Each machine carries its name on the sloping front console, to the left of the screen. Several dealers sell it under names of their own, so although 300 are needed a year, one batch may be only 20.

What it must do:
- Carry one line of lettering that reads from 3 m, so about 15 mm high.
- Fit a flat, white-coated steel area 285 mm wide and 115 mm high.
- Leave the console closed: liquid must not get behind the sheet.
- Stand daily wiping with 70% ethanol.
- Have no corner that catches a sleeve or cloth.

It carries no load.

One 15 mm line needs some margin, so the plate is 34 mm high, which leaves 9.5 mm above and below. At 148 mm it takes about half of the free width, enough for a short name.

It is 1 mm 5052 aluminium, anodised, which stands ethanol and stays flat. Laser cutting needs no tool, and every dealer gets the same blank. The lettering is still to be marked on it, batch by batch.

There are no holes. The plate is glued to the coated sheet, which keeps the console closed and leaves no screw heads to clean around. The corners have a 3 mm radius, and the edge stands only 1 mm proud, so a cloth slides over it.

CAD program (build123d, mm):

```python
"""Nameplate."""

from build123d import *

RIGHT = (1, 0, 0)
REAR = (0, 1, 0)
UP = (0, 0, 1)
THIN = 1
NAMEPLATE = (148, 34)
WAYS = {"x": RIGHT, "y": REAR, "z": UP}


def across(axis, span):
    return {"x": Plane.YZ.offset(min(span)), "y": Plane.XZ.offset(-min(span)), "z": Plane.XY.offset(min(span))}[axis]


def slab(axis, span, centres, width, height, radius=0, mode=Mode.ADD):
    """Extrudes a rectangle, with round corners or round ends, at each centre."""
    with BuildSketch(across(axis, span)) as outline:
        with Locations(*centres):
            if 2 * radius >= min(width, height):
                SlotOverall(max(width, height), min(width, height), rotation=90 * (height > width))
            elif radius:
                RectangleRounded(width, height, radius)
            else:
                Rectangle(width, height)
    extrude(outline.sketch, amount=max(span) - min(span), dir=WAYS[axis], mode=mode)


O = [(0, 0)]

with BuildPart() as plate:
    slab("z", (0, THIN), O, *NAMEPLATE, 3)

result = plate.part
```
